This is the front half of the slim waist cover between a home robot's skirt and torso. Coordinates: x from the middle, y rearward, z from the floor, in mm.

- Visible skin, as half width / front y / seam y: 105 / -94 / 12 at z 280; 81 / -62 / 28 at z 400; 86 / -62 / 54 at z 520.
- Skirt and torso overlap it, so it must run at least from z 290 to 515.
- Rear half: screwed to the frame; its tongue reaches forward inside this part's edge. Visible gap 0.8.
- Frame bracket: upright plate with its front face at y -42 and holes at x ±9, z 452, reached from behind.
- Ultrasonic sensor's trim ring: flange 23 across, seated at y -58.5, x 0, z 415; its collar, just under 18 across, passes through.
- No fastener in view; touched by hands.
- 1,000 a year.

A curved, visible skin at 1,000 a year is a job for a mould, so this is ABS with a 3 mm wall. It draws forward, with 1.5° of draft from the seam.

At the seam it runs from z 283 to 524, so both ends hide under the neighbouring shells. The lower edge can therefore carry the gate. Level end faces would lie along the draw: they would have no draft over 105 mm at the bottom and 117 mm at the top, and would drag in the mould. So they lean 3.5° toward each other from the seam forward, as the mould's halves slide shut along them. The lean takes 6.3 and 7.1 mm off the height in front, which still runs from z 289.3 to 516.9. Begun at z 284, the lower face would end at 290.3 and miss the needed 290.

Each side edge has a rebate 3.5 mm deep. The rear half's tongue lies in it with 0.25 mm of play, which closes the view through the 0.8 mm gap and keeps the two skins in line.

Two 6.5 mm bosses reach back to the bracket at y -42. They are cored for 2.9 mm thread-forming screws from behind, so nothing shows.

The sensor's ring sits in a round well, 23.8 mm across with a 2.5 mm floor and an 18 mm hole. The well gives it a flat seat in the curved wall.

CAD program (CadQuery, mm):

```python
"""Waist front."""

import math
import cadquery as cq

WAIST = ((280, 105, -94, 12, 137, 2.8, 2.6), (320, 96, -79, 17, 124, 2.7, 2.5), (360, 88, -68, 22, 112, 2.5, 2.3), (400, 81, -62, 28, 104, 2.1, 2.1),
         (440, 79, -59, 36, 106, 2, 2.2), (480, 81.5, -59, 45, 113, 2, 2.2), (520, 86, -62, 54, 124, 2, 2.2))
WAIST_LEVELS = tuple(range(276, 533, 32))
WALL = 3
LEAN = math.tan(math.radians(1.5))  # draft of a half shell, from its seam
PIN_DRAFT = 0.75
PILOT_DRAFT = 0.55
SHUT_OFF = 3.5  # lean of the end faces, along which the mould's halves slide shut
SEAM = 0.8  # gap that shows between two shells
LAP, LAP_PLAY = 3.5, 0.25  # the rear half's tongue in the front half's rebate
WAIST_LOW, WAIST_TOP = 283, 524  # at the seam, under skirt and torso
SONAR_Z = 415
SONAR_BEZEL_D = 23
SONAR_HOLE = 18
SONAR_SEAT_Y = -58.5
WAIST_FRONT_X = 9
WAIST_FRONT_Z = 452
WAIST_FRONT_Y = -42
BOSS_D, PILOT_D = 6.5, 2.35  # for thread-forming screws of 2.9
WELL_WALL = 2


def row_at(rows, z):
    """The row at any height, on smooth curves through the given ones."""
    steps = [b[0] - a[0] for a, b in zip(rows, rows[1:])]
    k = min(max(sum(r[0] <= z for r in rows) - 1, 0), len(rows) - 2)
    t, h, row = (z - rows[k][0]) / steps[k], steps[k], []
    for column in list(zip(*rows))[1:]:
        rates = [(b - a) / s for a, b, s in zip(column, column[1:], steps)]
        inner = [(p * j + q * i) / (i + j) for p, q, i, j in zip(rates, rates[1:], steps, steps[1:])]
        slopes = [2 * rates[0] - inner[0], *inner, 2 * rates[-1] - inner[-1]]
        row.append((1 + 2 * t) * (1 - t) ** 2 * column[k] + t * (1 - t) ** 2 * h * slopes[k] + t * t * (3 - 2 * t) * column[k + 1] + t * t * (t - 1) * h * slopes[k + 1])
    return row


def half_row(rows, z, inset=0):
    """Half width, seam, depth and fullness of the front half, inset deep under the skin."""
    _, _, seam, _, full, _ = row_at(rows, z)
    near = [(row_at(rows, z + inset * math.sin(a)), inset * math.cos(a)) for a in (map(math.radians, range(-75, 76, 5)) if inset else [0])]
    half = min(r[0] - off for r, off in near)
    depth = min(seam - r[1] - off for r, off in near)
    return half, seam, depth, full


def oval_x(half, depth, full, at):
    """Half width of an oval at a depth from its seam."""
    return (half - LEAN * at) * (1 - (at / depth) ** full) ** (1 / full)


def oval(half, seam, depth, full, z, start=0):
    """Half an oval from +x round to -x, beginning start beyond its seam."""
    fine = [(oval_x(half, depth, full, start), start)]
    for k in range(1, 241):
        c, s = math.cos(k * math.pi / 480), math.sin(k * math.pi / 480)
        r = (abs(c) ** full + s ** full) ** (-1 / full)
        if depth * r * s > start + 0.1:
            fine.append(((half - LEAN * depth * r * s) * r * c, depth * r * s))
    fine = [cq.Vector(x, seam - at, z) for x, at in fine]
    run = [0]
    for a, b in zip(fine, fine[1:]):
        run.append(run[-1] + (b - a).Length)
    right = []
    for k in range(12):
        s = run[-1] * k / 12
        i = sum(r <= s for r in run) - 1
        right.append(fine[i] + (fine[i + 1] - fine[i]) * ((s - run[i]) / (run[i + 1] - run[i])))
    way = (fine[1] - fine[0]).normalized() * (run[-1] / 12)
    points = [*right, fine[-1], *(cq.Vector(-p.x, p.y, z) for p in right[::-1])]
    return cq.Edge.makeSpline(points, tangents=[way, cq.Vector(way.x, -way.y, 0)], parameters=list(range(25)), scale=False)


def lines(points):
    return [cq.Edge.makeLine(a, b) for a, b in zip(points, points[1:])]


def shell_section(rows, z):
    """A level cut through the front half shell, which ends in a rebate."""
    skin, lining = half_row(rows, z), half_row(rows, z, WALL)
    outer = oval(*skin, z, SEAM / 2)
    inner = oval(*lining, z, SEAM / 2 + LAP)
    lip, root = outer.startPoint(), inner.startPoint()
    split = (skin[0] + lining[0] + LAP_PLAY) / 2
    rim = [lip, cq.Vector(split, lip.y, z), cq.Vector(split - 0.1, root.y, z), root]
    other_rim = [cq.Vector(-p.x, p.y, z) for p in rim]
    return cq.Wire.assembleEdges([outer, *lines(other_rim), inner, *lines(rim[::-1])])


def half_shell(rows, levels):
    return cq.Workplane(obj=cq.Solid.makeLoft([shell_section(rows, z) for z in levels]))


def half_body(rows, levels, inset):
    """All of the front half that lies more than inset under the skin."""
    curves = [oval(*half_row(rows, z, inset), z) for z in levels]
    sections = [cq.Wire.assembleEdges([c, cq.Edge.makeLine(c.endPoint(), c.startPoint())]) for c in curves]
    return cq.Workplane(obj=cq.Solid.makeLoft(sections))


def skin_y(rows, x, z):
    """Where the skin lies, seen from the front."""
    half, seam, depth, full = half_row(rows, z)
    at = depth
    for _ in range(6):
        at = depth * (1 - (abs(x) / (half - LEAN * at)) ** full) ** (1 / full)
    return seam - at


def cone(x, y, z, d, length, draft=PIN_DRAFT):
    """A drafted pin, d across at its tip, growing forward."""
    end_r = d / 2 + length * math.tan(math.radians(draft))
    return cq.Workplane(obj=cq.Solid.makeCone(d / 2, end_r, length, cq.Vector(x, y, z), cq.Vector(0, -1, 0)))


def between_ends(rows, low, high):
    """All between two end faces that lean toward each other from the seam forward, given by their heights at the seam."""
    lean = math.tan(math.radians(SHUT_OFF))
    corners = [(y, z + way * lean * (row_at(rows, z)[2] - y)) for z, way, ends in ((low, 1, (-200, 200)), (high, -1, (200, -200))) for y in ends]
    return cq.Workplane("YZ", origin=(-200, 0, 0)).polyline(corners).close().extrude(400)


waist = half_shell(WAIST, WAIST_LEVELS).intersect(between_ends(WAIST, WAIST_LOW, WAIST_TOP))
body = half_body(WAIST, WAIST_LEVELS, WALL / 2)

# Bosses with their pilot holes, cored down to the wall
reach = abs(skin_y(WAIST, WAIST_FRONT_X, WAIST_FRONT_Z) - WAIST_FRONT_Y)
pilot_depth = min(reach - WALL - 0.4, 30)
posts, pilots = [], []
for x in (-WAIST_FRONT_X, WAIST_FRONT_X):
    posts.append(cone(x, WAIST_FRONT_Y, WAIST_FRONT_Z, BOSS_D, reach + 8))
    pilots.append(cone(x, WAIST_FRONT_Y + 0.1, WAIST_FRONT_Z, PILOT_D, pilot_depth, -PILOT_DRAFT))

# Sonar well: its tube, its bore and the hole in its floor
well_y, well_bore, well_floor = SONAR_SEAT_Y + 2.5, SONAR_BEZEL_D + 0.8, 2.5
tube = cone(0, well_y, SONAR_Z, well_bore + 2 * WELL_WALL, 70)
bore = cone(0, well_y - well_floor, SONAR_Z, well_bore, 90)
hole = cq.Workplane("XZ", origin=(0, well_y + 1, SONAR_Z)).circle(SONAR_HOLE / 2).extrude(well_floor + 2)

# The posts stand on the wall, as far as they lie inside the body
for post in [*posts, tube]:
    waist = waist.union(post.intersect(body))
for tool in [*pilots, bore, hole]:
    waist = waist.cut(tool)

result = waist
```
